- Lever on the pivot tube of a small swinging arm that holds felled stems together. A hydraulic cylinder or a timing link works the arm through this lever.
- Pivot tube: 42 mm outside, steel; the lever is welded round it.
- Pin: 20 mm, its axis 61 mm from the tube's axis and parallel to it. The pin must sit tight in the lever, so that only the cylinder's eye turns on it. Another plate of the arm holds the pin's far end.
- Load at the pin: up to 11 kN, in line with a 32 mm cylinder at 230 bar, after the other plate has taken its share.
- Three per head, 240 a year.

With 11 kN on a 20 mm pin, an 8 mm plate bears 11,000 / (20 × 8) = 69 MPa. This is light work for S355, which also welds well to the tube.

The outline is the shortest one round both holes: a 30 mm radius about the tube and a 20 mm radius about the pin, joined by straight tangents. That leaves 8.8 mm of plate round the tube's hole and 10 mm round the pin. The lever is deepest at the tube, where it bends most.

The tube's hole is 42.4 mm, which leaves 0.4 mm for fitting and welding. Laser cutting gives the whole profile.

The pin hole is drilled and reamed after welding, in line with the plate that holds the pin's other end. A 0.5 mm lead-in on one face starts the tight pin. It belongs on the outer face, away from that plate, because the pin goes in through the lever first.

The model, in FreeCAD:

```python
"""Collector lug."""

import math
import FreeCAD as App
import Part
from FreeCAD import Vector

WELD_GAP = 0.4  # on a cut hole that takes a welded part
LEAD = 0.5  # lead-in of a bore
ACC_TUBE_D = 42
ACC_LEVER = 61
SMALL_PIN_D = 20
ACC_T = 8


def polar(at, r, angle):
    return Vector(at[0] + r * math.cos(math.radians(angle)), at[1] + r * math.sin(math.radians(angle)), 0)


def lever(length, big, small):
    """A lever's outline along x, round both of its holes."""
    lean = math.degrees(math.acos((big - small) / length))
    a, b = polar((0, 0), big, lean), polar((length, 0), small, lean)
    c, d = Vector(b.x, -b.y, 0), Vector(a.x, -a.y, 0)
    return Part.Face(Part.Wire([
        Part.LineSegment(a, b).toShape(),
        Part.Arc(b, Vector(length + small, 0, 0), c).toShape(),
        Part.LineSegment(c, d).toShape(),
        Part.Arc(d, Vector(-big, 0, 0), a).toShape(),
    ]))


def pin_bore(d, at, depth):
    """A through bore with its lead-in, down from a point on the top face."""
    r = d / 2 + LEAD
    bore = Part.makeCylinder(d / 2, depth + 2, at - Vector(0, 0, depth + 1))
    # at 90 degrees the cone is as deep as its radius
    lead_in = Part.makeCone(0, r, r, at - Vector(0, 0, r))
    return bore, lead_in


lug = lever(ACC_LEVER, ACC_TUBE_D / 2 + 9, 20).extrude(Vector(0, 0, ACC_T))
lug = lug.cut(Part.makeCylinder((ACC_TUBE_D + WELD_GAP) / 2, ACC_T + 2, Vector(0, 0, -1)))
for tool in pin_bore(SMALL_PIN_D, Vector(ACC_LEVER, 0, ACC_T), ACC_T):
    lug = lug.cut(tool)

result = lug.removeSplitter()
Part.show(result)
```
